A small chain sprocket has to be carried ahead of a motor's shaft, since it is too small to be bored for it. This hub joins the two. Lengths run from the shaft's tip.
- Shaft 14 h6; the motor's face is 27 behind the tip
- Key 5 x 5 x 20, starting 3 behind the tip, its top 9 from the axis
- The sprocket's flat collar, 22.5 across, bears at 8 ahead of the tip; behind it a spigot 10.9 across and 7 long, with a lug 4.9 wide reaching 9.1 from the axis
- An M4 screw through the sprocket into the shaft clamps everything with about 3,750 N
- 3.8 N m peak; chain pull 245 N, 433 N at peak torque, 14.75 ahead of the tip
- Must come off again; 50,000 a year

It is a round part with one keyway, so it is turned from C45 bar, broached and blackened.

The hub is 34 mm long: 26 mm of 14 mm bore on the shaft, then an 8 mm web. That stops it 1 mm short of the motor's face. The web's bore is 11 mm, so a ring of steel bears on the shaft's tip, and the screw clamps sprocket, web and shaft in one line. The sprocket's spigot ends 1 mm before the tip and can't take that load.

One keyway, 5 mm wide and 9.3 mm from the axis, runs the whole length. It takes the key at one end and the sprocket's lug at the other, and a broach can pass straight through. Peak torque puts 3.8 / 0.007 = 543 N on the key, about 20 MPa on its side. The outside matches the collar at 22.5 mm and leaves 1.6 mm of wall at the keyway's corners.

The part in build123d (millimetres):

```python
"""Hub.

z = 0 is the face that the sprocket's collar bears on, 8 ahead of the shaft's tip, and Z points to the motor.
SHAFT_OUT and HUB_Z are measured from the motor's mounting face, which lies 30 behind the tip, 3 behind the face that the hub stops short of.
"""

from build123d import *

SHAFT_OUT = 30
SHAFT_D = 14
KEY_W = 5
KEY_HUB_DEPTH = 2.3
EDGE = 0.3
HUB_D, HUB_Z, HUB_L = 22.5, -38, 34
HUB_WEB, HUB_WEB_BORE = -HUB_Z - SHAFT_OUT, 11  # the web bears on the shaft's tip
UP = (Align.CENTER, Align.CENTER, Align.MIN)


def level_edges(part, z):
    return part.edges().filter_by(lambda e: all(abs((e @ t).Z - z) < 1e-4 for t in (0, 0.5, 1)))


with BuildPart() as hub:
    Cylinder(HUB_D / 2, HUB_L, align=UP)
    with Locations((0, 0, HUB_L)):
        CounterBoreHole(HUB_WEB_BORE / 2, SHAFT_D / 2, HUB_L - HUB_WEB)
    chamfer(level_edges(hub, 0) + level_edges(hub, HUB_L), EDGE)
    with BuildSketch():
        Rectangle(SHAFT_D / 2 + KEY_HUB_DEPTH, KEY_W, align=(Align.MIN, Align.CENTER))
    extrude(amount=HUB_L, mode=Mode.SUBTRACT)

result = hub.part
```
